The technician reads flow direction from this label and ticks off ten gas cylinder changes on it in pen. It goes on the outside of an upright aluminium bottle, 60.3 mm in diameter with 294 mm of straight barrel, and must stay off the curved shoulders. At least 80 mm of the straight length must stay bare for two wall clips, and everything printed should be visible from the front without turning the bottle. The place is indoors, at up to 100 °C, and the label has to last as long as the bottle is in use. 4,000 a year.

Visibility from the front sets the width. Wrapped on a 60.3 mm barrel, 70 mm of film covers about 133 degrees, so both edges stay in view; a full wrap would hide half the print. A length of 185 mm gives room for flow arrows and ten cylinder entries, and leaves 109 mm of straight barrel bare.

I choose self-adhesive polyester film, 0.15 mm thick. It bends easily to the barrel, takes print and withstands 100 °C; the adhesive still has to be proved at that temperature. The film is printed flat, cut on a steel-rule die and wrapped on by hand. The corners have a 2 mm radius because square ones lift first when the bottle is handled.

The part in OpenSCAD (millimetres):

```openscad
// Label. Wrapped round the z axis, starting at +x.

$fn = 360;

BODY_D = 60.3;
LABEL_L = 185;
LABEL_W = 70;
LABEL_T = 0.15;
LABEL_R = 2;

eps = 0.01;
wrap = LABEL_W / ((BODY_D + LABEL_T) / 2) * 180 / PI;

// Rounds off the top corner at the start of the wrap
module corner_cutter() {
    translate([BODY_D / 2 - 1, 0, LABEL_L / 2])
        rotate([90, 0, 90])
            linear_extrude(height = LABEL_T + 2)
                difference() {
                    translate([-eps, -LABEL_R])
                        square(LABEL_R + eps);
                    translate([LABEL_R, -LABEL_R])
                        circle(r = LABEL_R);
                }
}

module end_cutters() {
    corner_cutter();
    mirror([0, 0, 1]) corner_cutter();
}

module label() {
    difference() {
        rotate_extrude(angle = wrap)
            translate([BODY_D / 2, -LABEL_L / 2])
                square([LABEL_T, LABEL_L]);
        end_cutters();
        rotate([0, 0, wrap]) mirror([0, 1, 0]) end_cutters();
    }
}

label();
```
